- Closes the foot of a selfie stick's handle, gives access to the charging socket and carries the wrist strap.
- Datum: lowest point of the foot with its cover on, on the handle's axis; sizes in mm.
- The handle's two shells end at height 12.5. Their inner side faces are 11.55 from the axis, each with a window 6.6 wide from 21.8 to 24.6 high.
- A rubber cover wraps the foot, and needs a body 25.7 x 25.7 inside it. Underneath it is open, but for a rim 4 wide.
- Micro USB socket: 5.2 forward of the axis, mouth 6.9 x 1.85. Its board is 19.4 wide and reaches down to height 5.9. Plug bodies measure up to 10.6 x 8.5.
- Charging lamp: level with the socket, 8 to the right.
- Strap: a closed loop of 0.7 cord, hitched on by hand. It carries 7 N hanging, and the jerk of a drop.
- Nothing may reach below the datum.
- Fitted once, by hand, without tools.
- Yearly need: 200,000.

A cap that is pushed in once by hand suits snap hooks, so it is an ABS moulding with two of them, each 7 mm wide and 1.4 mm thick. Their barbs stand 0.5 mm past the shells' inner faces. Bending that far over 9.5 mm strains the hook by 1.5 x 1.4 x 0.5 / 9.5² = 1.2 percent, which ABS takes.

The plug gets a recess of 11.4 x 9 mm round a mouth of 8.4 x 3.4 mm, and the lamp a 1.8 mm hole. The foot rises 15 degrees toward the back. That makes room for the strap eye, whose bar ends 0.7 mm above the datum. The eye's 2.2 mm hole takes the doubled cord, and its rounded edges spare it. The hitch also pulls the cord round the bar's outer edges, which would chafe it if they were square, so they are rounded by 0.4 mm like the hole's. Walls are 1.4 mm. Two slides free the barbs, and two the eye.

CAD program (CadQuery, mm):

```python
"""End cap."""

import math
import cadquery as cq

DRAFT, LONG_DRAFT = 1, 0.55
HALF = 13.75
FRONT = -15
BACK = 12.5
HANDLE_TOP = 161.3
SIDE_SAG, FRONT_SAG, BACK_SAG, FRONT_R, BACK_R = 1.2, 1.2, 2, 5, 7
FOOT_SLOPE = 15
FOOT_CROWN = 42
FOOT_R = 3.6
FOOT_DROP = 1.1
GRIP_T = 0.9
SHELL_WALL = 1.3
LIP_X = HALF - GRIP_T - SHELL_WALL
CAP_TOP = 12.5
CAP_WALL = 1.4
HOOK_W = 7
HOOK_T = 1.4
BARB = 0.5
BARB_W = 6.4
BARB_Z = 22
BARB_H = 2.4
USB_Y, USB_Z, USB_MOUTH, USB_PLUG = -5.2, 4.4, (8.4, 3.4), (11.4, 9)  # micro USB type B and its plug's body
EYE_X, EYE_Y, EYE_Z, EYE_D, EYE_BAR, EYE_T = -4.5, 5, 3.5, 2.2, 1.7, 2.4  # a lug under the foot, open to a ready-made loop
LAMP_X, LAMP_D = 8, 1.8


def sin(a):
    return math.sin(math.radians(a))


def cos(a):
    return math.cos(math.radians(a))


def handle_outline(inset):
    """The grip's section, or what lies inset inside it."""
    side_x = lambda y: HALF - SIDE_SAG * (y / FRONT) ** 2
    fy, by = FRONT + FRONT_SAG, BACK - BACK_SAG
    outline = (
        cq.Sketch()
        .arc((-side_x(fy), fy), (0, FRONT), (side_x(fy), fy))
        .arc((side_x(fy), fy), (HALF, 0), (side_x(by), by))
        .arc((side_x(by), by), (0, BACK), (-side_x(by), by))
        .arc((-side_x(by), by), (-HALF, 0), (-side_x(fy), fy))
        .assemble()
        .vertices("<Y").fillet(FRONT_R).reset()
        .vertices(">Y").fillet(BACK_R).reset()
    )
    return outline.wires().vals()[0].offset2D(-inset)[0]


def foot(inset, top, taper=0):
    """The handle up to top, from its foot, which is crowned and rises toward the back."""
    section = handle_outline(inset).translate(cq.Vector(0, 0, top))
    slope = cq.Plane((0, FRONT, -FOOT_DROP), (1, 0, 0), (0, -cos(FOOT_SLOPE), -sin(FOOT_SLOPE)))
    crown = cq.Workplane(slope).center(0, FOOT_CROWN).circle(FOOT_CROWN - inset).extrude(-HANDLE_TOP)
    return (
        cq.Workplane("XY", obj=section).toPending()
        .extrude(-(top + 5), taper=taper)
        .intersect(crown)
        .faces("<Z").edges().fillet(FOOT_R - inset)
    )


def rounded_rect(width, height, radius):
    return cq.Sketch().rect(width, height).vertices().fillet(radius).reset()


hook_x = LIP_X - 0.15

usb_boss = (
    cq.Workplane("XY", origin=(0, USB_Y, USB_Z + 1.2))
    .placeSketch(rounded_rect(USB_PLUG[0] + 2.6, USB_PLUG[1] + 2.6, 3))
    .extrude(-USB_Z, taper=-DRAFT)
)
spread = 2 * CAP_TOP * math.tan(math.radians(LONG_DRAFT))
hook_roots = (
    cq.Workplane("XY")
    .pushPoints([(s * (hook_x - HOOK_T + 2), 0) for s in (1, -1)])
    .rect(4 + spread, HOOK_W + spread)
    .extrude(CAP_TOP, taper=LONG_DRAFT)
)
cavity = foot(GRIP_T + CAP_WALL, CAP_TOP, LONG_DRAFT).cut(usb_boss).cut(hook_roots)

hooks = (
    cq.Workplane("XY", origin=(0, 0, CAP_TOP))
    .pushPoints([(s * (hook_x - HOOK_T / 2), 0) for s in (1, -1)])
    .rect(HOOK_T, HOOK_W)
    .extrude(BARB_Z + BARB_H - CAP_TOP, taper=LONG_DRAFT)
)
barbs = (
    cq.Workplane("XZ", origin=(0, BARB_W / 2, 0))
    .polyline([(hook_x - 0.3, BARB_Z), (LIP_X + BARB, BARB_Z), (LIP_X + BARB, BARB_Z + 0.5), (hook_x - 0.3, BARB_Z + BARB_H)])
    .close()
    .extrude(BARB_W)
    .mirror("YZ", union=True)
)

usb_plug = (
    cq.Workplane("XY", origin=(0, USB_Y, USB_Z))
    .placeSketch(rounded_rect(*USB_PLUG, 2))
    .extrude(-USB_Z, taper=-DRAFT)
)
usb_mouth = cq.Workplane("XY", origin=(0, USB_Y, 0)).placeSketch(rounded_rect(*USB_MOUTH, 0.6)).extrude(CAP_TOP)
# lamp window
lamp = cq.Workplane("XY", origin=(LAMP_X, USB_Y, 0)).circle(LAMP_D / 2).extrude(CAP_TOP)

# strap eye
r = EYE_D / 2 + EYE_BAR
eye = (
    cq.Workplane("YZ", origin=(EYE_X - EYE_T / 2, EYE_Y, EYE_Z))
    .moveTo(-r, 0)
    .threePointArc((0, -r), (r, 0))
    .lineTo(r, 6)
    .lineTo(-r, 6)
    .close()
    .moveTo(0, 0)
    .circle(EYE_D / 2)
    .extrude(EYE_T)
    .edges("%CIRCLE")
    .fillet(0.4)  # inside and outside, as the cord wraps the bar; the outer round runs on up the flanks
    .cut(foot(GRIP_T + CAP_WALL / 2, CAP_TOP + 1))
)

result = (
    foot(GRIP_T, CAP_TOP, LONG_DRAFT)
    .cut(cavity)
    .union(hooks)
    .union(barbs)
    .cut(usb_plug)
    .cut(usb_mouth)
    .cut(lamp)
    .union(eye)
)
```
